A drone's rotor branch folds sideways on this piece, which joins the branch tube to a fork. Datum: the fork's middle; s along the open branch, y towards the folding side, z up, mm.

- Fork cheeks 17 apart. An upright 5 mm pin at s 20, y 8; its 11 mm head presses from above with 1 kN onto a 10 mm washer, whose top is at z -8.
- Stops: a rib at y -14, s 24 to 31, when open; a post against the side at y 14 after 100 degrees.
- A lock sleeve with an M33 x 2 inner thread, at s 56 to 78 when locked. It unscrews 16 outwards and must stay captive. A 29 x 2 O-ring near s 50 drags in its 33.3 bore.
- Branch tube, 24 outside, starting at s 60.
- A 6 mm wire bundle passes beside the pin into the tube.
- Load: 50 N upwards at s 434, twice that in proof.
- 16,000 a year, folded daily.

Thread, tube socket and ring groove share one axis, so I turn the piece from 6061 bar and then mill the flat end. Hard anodising protects the thread, which is worked every day.

The flat is 16 mm thick, which leaves 0.5 mm to each cheek. Its eye has a 6 mm radius: enough to carry the whole 11 mm pin head, with 3.5 mm of wall round the hole. The sides lie at y ±14, where the stops are.

The wires get a 12 mm bore, set 5 mm off the axis, away from the pin. It leaves 2 mm of metal above and below. The heel is cut back to s 25 so that the bundle can bend as the branch folds.

The tube sits 48 mm deep in a 24.3 mm socket, for bonding. Over that socket the thread's root still has about 3 mm of wall: 19 N m on 1,660 mm³ is 11 MPa. Two tapped M3 holes at s 96.75 take screws whose heads stop the sleeve. The ring's groove, 29.7 mm at its floor, squeezes it by 10%.

The part in FreeCAD (millimetres):

```python
"""Tongue."""

import FreeCAD as App
import Part
from FreeCAD import Vector
import math

UP = Vector(0, 0, 1)
EAST = Vector(1, 0, 0)
M3 = 3
GLUE_GAP = 0.3  # on the diameter of bonded and cast sockets
LEAD_IN = 0.5
BRANCH_D = 24
PIN_S = 20
PIN_Y = 8
PIN_D = 5
TONGUE_HALF, TONGUE_T, TONGUE_HEEL, TONGUE_ROOT, TONGUE_END = 14, 16, 25, 47, 108
TONGUE_BORE, TONGUE_BORE_Y, TONGUE_SOCKET_D, TONGUE_FLOOR, TONGUE_CUTTER = 12, -5, 30.4, 60, 3.5
TONGUE_EYE = TONGUE_HALF - PIN_Y
LOCK_THREAD, LOCK_PITCH, LOCK_THREAD_END, LOCK_TURNS = 33, 2, 77, 8
LOCK_GROOVE = (48.5, 51.2, 29.7)
LOCK_RELIEF = (52.7, 56, 30)  # the thread's run-out
SLEEVE_TO = 78
SLEEVE_D = 38.5
STOP_SCREW_S = SLEEVE_TO + LOCK_TURNS * LOCK_PITCH + 2.75


def spun(profile):
    """Revolves a closed profile of (diameter, length along the axis)."""
    points = [Vector(s, d / 2, 0) for d, s in profile]
    face = Part.Face(Part.makePolygon(points + points[:1]))
    return face.revolve(Vector(0, 0, 0), EAST, 360)


TONGUE_TAIL = PIN_S - TONGUE_EYE
TONGUE_OUTSIDE = [(TONGUE_SOCKET_D - 2, TONGUE_END), (TONGUE_SOCKET_D, TONGUE_END - 2), (TONGUE_SOCKET_D, LOCK_THREAD_END + 2), (LOCK_THREAD, LOCK_THREAD_END)]
TONGUE_SOCKET = [(BRANCH_D + GLUE_GAP + 2 * LEAD_IN, TONGUE_END), (BRANCH_D + GLUE_GAP, TONGUE_END - LEAD_IN), (BRANCH_D + GLUE_GAP, TONGUE_FLOOR)]


def tongue_plan(end=TONGUE_ROOT):
    """The flat of the tongue: an eye round the pin, and a heel cut back so that the wires can bend."""
    inner = PIN_Y - TONGUE_EYE
    r = TONGUE_CUTTER
    z = -TONGUE_T / 2
    eye_start = Vector(PIN_S, TONGUE_HALF, z)
    eye_end = Vector(PIN_S, inner, z)
    fillet_start = Vector(TONGUE_HEEL - r, inner, z)
    fillet_mid = Vector(TONGUE_HEEL - r + r * math.sqrt(0.5), inner - r + r * math.sqrt(0.5), z)
    fillet_end = Vector(TONGUE_HEEL, inner - r, z)
    heel = Vector(TONGUE_HEEL, -TONGUE_HALF, z)
    root_low = Vector(end, -TONGUE_HALF, z)
    root_high = Vector(end, TONGUE_HALF, z)
    edges = [
        Part.LineSegment(eye_end, fillet_start).toShape(),
        Part.Arc(fillet_start, fillet_mid, fillet_end).toShape(),
        Part.LineSegment(fillet_end, heel).toShape(),
        Part.LineSegment(heel, root_low).toShape(),
        Part.LineSegment(root_low, root_high).toShape(),
        Part.LineSegment(root_high, eye_start).toShape(),
        Part.Arc(eye_start, Vector(TONGUE_TAIL, PIN_Y, z), eye_end).toShape(),
    ]
    return Part.Face(Part.Wire(edges))


tongue = spun([*TONGUE_OUTSIDE, (LOCK_THREAD, TONGUE_ROOT), (0, TONGUE_ROOT), (0, TONGUE_FLOOR), *reversed(TONGUE_SOCKET)])
for start, end, floor in (LOCK_GROOVE, LOCK_RELIEF):
    tongue = tongue.cut(spun([(floor, start), (SLEEVE_D, start), (SLEEVE_D, end), (floor, end)]))
tongue = tongue.fuse(tongue_plan().extrude(UP * TONGUE_T)).removeSplitter()
tongue = tongue.cut(Part.makeCylinder(PIN_D / 2, TONGUE_T, Vector(PIN_S, PIN_Y, -TONGUE_T / 2), UP))

# for the wires, with a lead-in
way = Vector(TONGUE_TAIL, TONGUE_BORE_Y, 0)
lead_in_d = TONGUE_BORE + 1.5
tongue = tongue.cut(Part.makeCylinder(TONGUE_BORE / 2, TONGUE_FLOOR + 1 - TONGUE_TAIL, way, EAST))
tongue = tongue.cut(Part.makeCylinder(lead_in_d / 2, TONGUE_HEEL - TONGUE_TAIL, way, EAST))
tongue = tongue.cut(Part.makeCone(lead_in_d / 2, 0, 0.3 * lead_in_d, Vector(TONGUE_HEEL, TONGUE_BORE_Y, 0), EAST))

# M3 stop screws, through the socket wall on both sides
tongue = tongue.cut(Part.makeCylinder(M3 / 2, TONGUE_SOCKET_D + 2, Vector(STOP_SCREW_S, 0, -TONGUE_SOCKET_D / 2 - 1), UP))

result = tongue.removeSplitter()
Part.show(result)
```
